Each kiosk has eight bins for coloured sugar and toppings, so 2,400 a year. A bin holds 1.3 kg of sugar (0.85 kg per litre) and must empty by itself.

Datum: the top of the doser below, at the outlet's centre.
- The doser has a socket 28.8 mm square, corners 10.4 mm, 10 mm deep.
- Bins stand 66 mm apart. A rack 154 mm up holds each in a notch 61.4 mm wide, whose back is 85.7 mm behind the centre.
- There are 100 mm of room in front and 234 mm above, from which 13 mm is needed to lift the bin out.
- A steel shutter, 32 x 1.52 mm in section, slides from front to rear through the bin, centred 2.4 mm above the datum. Open, its 24 mm hole lies over the outlet; it shuts when pulled 28 mm forward, and the hole must then still lie inside the bin. It stops against the bin's foot, 44 mm in front of the datum and 22 mm behind it.
- A slip-on cap fits a 46 mm neck.

Food contact, and washed by hand.

A thin hollow body with a neck, needed 2,400 times a year, suits blow moulding. Polypropylene is food safe and washable.

The body is 60 x 170 x 200 mm with 1.5 mm walls, and parts through its wide middle. It holds nearly 1.6 litres, which is 1.3 kg. The 60 mm width leaves 6 mm between neighbours.

The lower 70 mm narrows to a foot, 44 x 66 mm. The shallowest slope, at the rear, stands at about 45 degrees, so that the sugar runs to the outlet. The foot is flat for 30 mm in front of the outlet, and a little sugar stays there until the bin is washed.

A 28 mm square spout drops into the doser's socket with 0.4 mm of play a side. Its corners are so round that the bin could still turn about 6 degrees there, and touch its neighbours; the rack's notch holds it to about 1 degree. Slits of 33.8 x 1.6 mm, milled through the foot after moulding, guide the shutter just above the floor.

The 46 mm neck is 14 mm high, wide enough for filling, and with its cap the bin still lifts out under the ceiling.

The part in FreeCAD (millimetres):

```python
"""Bin."""

import math
import FreeCAD as App
import Part
from FreeCAD import Vector

TRIM_GAP = 0.1
BIN, BIN_HOPPER, BIN_WALL, BIN_SPOUT, BIN_NECK, BIN_NECK_H = (60, 170, 200), 70, 1.5, 28, 46, 14  # 1.3 kg each; shut by its gate, a bin lifts out to be filled or emptied
BIN_FOOT, BIN_FOOT_R, BIN_SLIT, BIN_GATE_Z = (-22, -44, 22, 22), 3, (33.8, 1.6), 2.4
SPOUT_DEPTH = 10


def panel(x0, y0, x1, y1, r, grow=0, z=0):
    """A level wire at height z, with its four corners rounded."""
    x0, y0, x1, y1 = x0 - grow, y0 - grow, x1 + grow, y1 + grow
    centres = [(x0 + r, y0 + r, 180), (x1 - r, y0 + r, 270), (x1 - r, y1 - r, 0), (x0 + r, y1 - r, 90)]
    arcs = []
    for x, y, start in centres:
        angles = [math.radians(start + turn) for turn in (0, 45, 90)]
        arcs.append([Vector(x + r * math.cos(a), y + r * math.sin(a), z) for a in angles])
    edges = []
    for k, arc in enumerate(arcs):
        edges.append(Part.Arc(*arc).toShape())
        edges.append(Part.LineSegment(arc[2], arcs[(k + 1) % 4][0]).toShape())
    return Part.Wire(edges)


def pad(w, h, r, z=0):
    return panel(-w / 2, -h / 2, w / 2, h / 2, r, 0, z)


def edges_at(shape, z, reach):
    """The level edges at height z whose centres lie within reach of the axis in x and y."""
    found = []
    for e in shape.Edges:
        c = e.CenterOfMass
        if abs(c.z - z) < 0.001 and abs(c.x) < reach and abs(c.y) < reach:
            found.append(e)
    return found


def bin_body(wall, past=0):
    w, d, h = BIN
    thin = 0.85 * wall  # the foot's side walls are drawn a little thinner
    body = Part.makeLoft([
        panel(*BIN_FOOT, 5 - thin, -thin, wall),
        panel(*BIN_FOOT, 5 - thin, -thin, 8 + wall / 2),
        pad(w - 2 * wall, d - 2 * wall, 16 - wall, BIN_HOPPER + wall / 2),
        pad(w - 2 * wall, d - 2 * wall, 16 - wall, h - wall),
    ], True, True)
    body = body.makeFillet(6 - wall, edges_at(body, h - wall, d))
    body = body.makeFillet(BIN_FOOT_R - thin, edges_at(body, wall, d))

    bottom = TRIM_GAP - SPOUT_DEPTH - past
    side = BIN_SPOUT - 2 * wall
    spout = Part.Face(pad(side, side, 10 - wall, bottom)).extrude(Vector(0, 0, wall - bottom))
    body = body.fuse(spout)
    body = body.makeFillet(3 if wall else 0.4, edges_at(body, wall, BIN_SPOUT / 2 + 0.1))

    top = h + BIN_NECK_H - TRIM_GAP + past
    neck = Part.makeCylinder(BIN_NECK / 2 - wall, top - (h - wall), Vector(0, 0, h - wall))
    body = body.fuse(neck)
    return body.makeFillet(0.8 + wall, edges_at(body, h - wall, 1))


sugar_bin = bin_body(0).cut(bin_body(BIN_WALL, 1))

# slit for the gate, through the front and back of the foot
r = BIN_SLIT[1] / 2
x = BIN_SLIT[0] / 2 - r
y = BIN_FOOT[3] + 1
low, high = BIN_GATE_Z - r, BIN_GATE_Z + r
slit = Part.Wire([
    Part.LineSegment(Vector(-x, y, low), Vector(x, y, low)).toShape(),
    Part.Arc(Vector(x, y, low), Vector(x + r, y, BIN_GATE_Z), Vector(x, y, high)).toShape(),
    Part.LineSegment(Vector(x, y, high), Vector(-x, y, high)).toShape(),
    Part.Arc(Vector(-x, y, high), Vector(-x - r, y, BIN_GATE_Z), Vector(-x, y, low)).toShape(),
])
sugar_bin = sugar_bin.cut(Part.Face(slit).extrude(Vector(0, BIN_FOOT[1] - 1 - y, 0)))

result = sugar_bin
Part.show(result)
```
